The lower gearbox of a walking toy is open underneath. This part closes it and keeps the crank shaft in mesh. Measure from the crank axis, with x across the robot, y backward and z up.

- The gearbox's rim lies at z = 0, from x = −16 to 16 and y = −16.4 to 14. In front of y = −12.5 it is cut back to z = 2 outside x = ±7.5, which leaves an open belt line over the cover. Between, a buckle hangs down to z = −1.8, in front of y = −16.6.
- Four tabs hang from it: 2.0 mm in x, 3.0 mm in y and 2.8 mm long, at x = ±13.4, y = −9.5 and 8.5.
- The crank's journals, 4.4 mm across, pass out at both sides. With a hand on the robot and one leg carrying it, the journal on the other side pushes down with 5 N.
- The output gear on that shaft has a radius of 9.4 mm and fills x = −3.8 to −1.8. A neighbouring gear starts at x = −1.0; the two must never touch.
- A gear case 15 mm wide enters from behind, at y = 10.8 and beyond.
- Crank discs turn at x = ±16.5, and the feet need the space below z = −28.
- Fitted and removed by a child. Yearly need: 200,000.

This is a tub that is pushed on from below, so every feature points up or down and the mould needs no slides. It is moulded in ABS with a 1.2 mm wall. The rounded underside reaches z = −13.8, which leaves the 9.4 mm gear free.

The journals lie in 4.5 mm half-round notches in the side walls. A saddle 1 mm thick stands 12 mm from the middle on each side, so each journal rests at two places and cannot tip.

Four sockets take the tabs. Their gripping flats are 1.95 mm apart on the 2.0 mm tab and stand on two sides only, so the walls spring and the cover can be refitted. Whether they hold the 5 N needs a test.

A small fence rises from the floor beside the output gear, 0.5 mm from its face. The neighbouring gear is 0.8 mm away, so the output gear meets the fence first. A slot 15.4 mm wide at the back lets the gear case in.

CAD program (build123d, mm):

```python
"""Belly cover."""

import functools
import math
from build123d import *

WALL, RIB, DRAFT = 1.2, 1.0, 1.0
SLIP, PLAY = 0.1, 0.2  # SLIP is across the crank's notches and the tabs' sockets, PLAY to each side of the gear case and at the fence
GRIP = 0.05
LEAD_IN = 0.3
FAR = 45
LINE_DEPTH = 0.25
OUTPUT_X = -1.8
BELLY_X = 16.0
BELLY_FRONT = -16.4
BELLY_BACK = 14.0
BELLY_BOTTOM = -13.8
RUMP_X = 7.5
TAB_YS, TAB_X, TAB_T, TAB_W, TAB_L = (-9.5, 8.5), 12.4, 2.0, 3.0, 2.8
COVER = [(BELLY_FRONT - 0.1, 4, 0), (BELLY_FRONT + 0.2, BELLY_BOTTOM, 12.5), (BELLY_BACK - 0.3, BELLY_BOTTOM, 3), (BELLY_BACK, 4, 0)]
COVER_EDGE = 2.4
SADDLE_X, SADDLE_W, COVER_SLOT_L = 12.0, 7.0, 7.0
FENCE_Y, FENCE_TOP = (-7.0, -3.0), -5.0  # the rib beside the output gear
JOURNAL_D = 4.4
CRANK_FLOAT = 0.25


def polar(radius, degrees, centre=(0, 0)):
    return (centre[0] + radius * math.cos(math.radians(degrees)), centre[1] + radius * math.sin(math.radians(degrees)))


def outline(corners, inset=0.0):
    """A face through corners (u, v, radius), moved inward by inset."""
    points = [Vector(u, v) for u, v, _ in corners]
    sense = math.copysign(1, sum(a.cross(b).Z for a, b in zip(points, points[1:] + points[:1])))
    turns = []
    for k, point in enumerate(points):
        come, go = (point - points[k - 1]).normalized(), (points[(k + 1) % len(points)] - point).normalized()
        half = math.acos(come.dot(go)) / 2
        point = point + Vector(-(come + go).Y, (come + go).X) * (sense * inset / (1 + come.dot(go)))
        radius = corners[k][2] and max(corners[k][2] - inset * math.copysign(1, sense * come.cross(go).Z), 0.2)
        run = radius * math.tan(half)
        turns.append((point - come * run, point + (go - come).normalized() * (radius / math.cos(half) - radius), point + go * run, radius))
    edges = []
    for (start, middle, end, radius), following in zip(turns, turns[1:] + turns[:1]):
        edges += [Edge.make_three_point_arc(start, middle, end)] if radius else []
        edges.append(Edge.make_line(end, following[0]))
    return Face(Wire(edges))


def oblong(y0, y1, z0, z1, radius=0):
    return [(y0, z0, radius), (y1, z0, radius), (y1, z1, radius), (y0, z1, radius)]


def about(centre, width, height, radius=0):
    return oblong(centre[0] - width / 2, centre[0] + width / 2, centre[1] - height / 2, centre[1] + height / 2, radius)


def stroke(points, width, radius=0):
    """The corners of a strip of that width along a run of points."""
    line = [Vector(*p) for p in points]
    ways = [(b - a).normalized() for a, b in zip(line, line[1:])]
    across = [Vector(-(a + b).Y, (a + b).X) * (width / 2 / (1 + a.dot(b))) for a, b in zip(ways[:1] + ways, ways + ways[-1:])]
    return [(p.X, p.Y, radius) for p in [p + n for p, n in zip(line, across)] + [p - n for p, n in zip(line, across)][::-1]]


def pad(corners, start, end, edge=0.0, inset=0.0, draft=DRAFT, plane=Plane.YZ):
    """An outline drawn from start to end, narrowing by the draft, with its far edge rounded."""
    lean = abs(end - start) * math.tan(math.radians(draft))
    with BuildPart() as solid:
        with BuildSketch(plane.offset(start)):
            add(outline(corners, inset))
        if draft:
            with BuildSketch(plane.offset(end)):
                add(outline(corners, inset + lean))
            loft(ruled=True)
        else:
            extrude(amount=end - start)
        if edge:
            fillet(solid.faces().sort_by(Axis(plane.origin, plane.z_dir))[-1 if end > start else 0].edges(), edge)
    return solid.solid()


def turned(centre, profile, plane):
    """A profile of (radius, height) turned about the plane's normal through centre."""
    section = Plane(plane.from_local_coords(centre), x_dir=plane.x_dir, z_dir=-plane.y_dir)
    with BuildPart() as solid:
        with BuildSketch(section):
            with BuildLine():
                Polyline(profile, close=True)
            make_face()
        revolve(axis=Axis(section.origin, plane.z_dir))
    return solid.solid()


def post(centre, d, start, end, draft=DRAFT / 2, lead=0.0, plane=Plane.YZ):
    """A round post or hole, d across at its end, where lead is its chamfer, and wider by the draft at its start."""
    root = d / 2 + abs(end - start) * math.tan(math.radians(draft))
    tip = [(d / 2, end - math.copysign(lead, end - start)), (d / 2 - lead, end)] if lead else [(d / 2, end)]
    return turned(centre, [(0, start), (root, start), *tip, (0, end)], plane)


def block(x0=-FAR, x1=FAR, y0=-FAR, y1=FAR, z0=-FAR, z1=FAR):
    """A box between the sides that are given; the others lie clear of any piece."""
    return Solid.make_box(x1 - x0, y1 - y0, z1 - z0, Plane((x0, y0, z0)))


def with_lands(hole, lands, centre, mouth, floor, plane, grip=GRIP):
    """The hole less its lands: for each (reach, direction, width) of the peg's faces, a flat without draft that stands into the peg by half the grip."""
    with BuildPart() as seat:
        add(hole)
        for reach, direction, width in lands:
            land = stroke([polar(reach - grip / 2 + depth, direction, centre) for depth in (0, RIB)], width)
            add(pad(land, floor, mouth, draft=0, plane=plane), mode=Mode.SUBTRACT)
    return seat.solid()


def oblong_seat(centre, width, length, mouth, floor, directions, grip=GRIP):
    """For a tab that comes in along z: a land on the middle half of two opposite walls."""
    lands = [(length / 2, way, width / 2) if way % 180 else (width / 2, way, length / 2) for way in directions]
    return with_lands(upright(about(centre, width + SLIP, length + SLIP), floor, mouth, draft=0), lands, centre, mouth, floor, Plane.XY, grip)


def upright(corners, start, end, edge=0.0, draft=DRAFT):
    """An outline (x, y, radius) drawn along z."""
    return pad(corners, start, end, edge, draft=draft, plane=Plane.XY)


@functools.cache
def cover_body(wall=0.0):
    """The round underside of the belly; with a wall, the room inside."""
    with BuildPart() as body:
        add(pad(COVER, -BELLY_X - 1, BELLY_X + 1, inset=wall, draft=0))
        add(pad(oblong(-BELLY_X, BELLY_X, -FAR, FAR), 0, BELLY_BOTTOM - 1, inset=wall, plane=Plane.XY), mode=Mode.INTERSECT)
        cheeks = body.faces().sort_by(Axis.X)
        fillet([edge for face in (cheeks[0], cheeks[-1]) for edge in face.edges() if edge.center().Z < -0.01], COVER_EDGE - wall)
    return body.part


def cover_openings():
    """The slot for the gear case, and the crank shaft's notches."""
    return [upright(about((0, BELLY_BACK), 2 * (RUMP_X + PLAY), COVER_SLOT_L), 1, BELLY_BOTTOM + WALL + PLAY), post((0, 0), JOURNAL_D + SLIP, -FAR, FAR, draft=0)]


with BuildPart() as cover:
    add(cover_body())
    add(block(-LINE_DEPTH, LINE_DEPTH, z1=1) - cover_body(LINE_DEPTH), mode=Mode.SUBTRACT)
    add(cover_body(WALL), mode=Mode.SUBTRACT)
    for side in (1, -1):
        # Sockets for the gearbox's tabs
        for y in TAB_YS:
            centre = (side * (TAB_X + TAB_T / 2), y)
            room = [oblong_seat(centre, TAB_T, TAB_W, 0, -TAB_L, (0, 180)), upright(about(centre, TAB_T - PLAY, TAB_W), -TAB_L, BELLY_BOTTOM, draft=DRAFT / 2)]
            boss = upright(oblong(*sorted((side * (TAB_X - RIB), side * (BELLY_X + 1))), y - TAB_W / 2 - RIB, y + TAB_W / 2 + RIB), 0, BELLY_BOTTOM, draft=-DRAFT / 2)
            add(boss.cut(*room) & cover_body(WALL / 2))
        # Saddle under the crank shaft
        add(upright(oblong(*sorted((side * SADDLE_X, side * (SADDLE_X + RIB))), -SADDLE_W / 2, SADDLE_W / 2), 0, BELLY_BOTTOM + WALL / 2, draft=-DRAFT / 2))
    # Fence that keeps the output gear off the neighbouring gear
    fence = OUTPUT_X + CRANK_FLOAT + PLAY
    add(upright(oblong(fence, fence + RIB, *FENCE_Y), BELLY_BOTTOM, FENCE_TOP, LEAD_IN, DRAFT / 2) & cover_body(WALL / 2))
    add(cover_openings(), mode=Mode.SUBTRACT)

result = cover.part
```
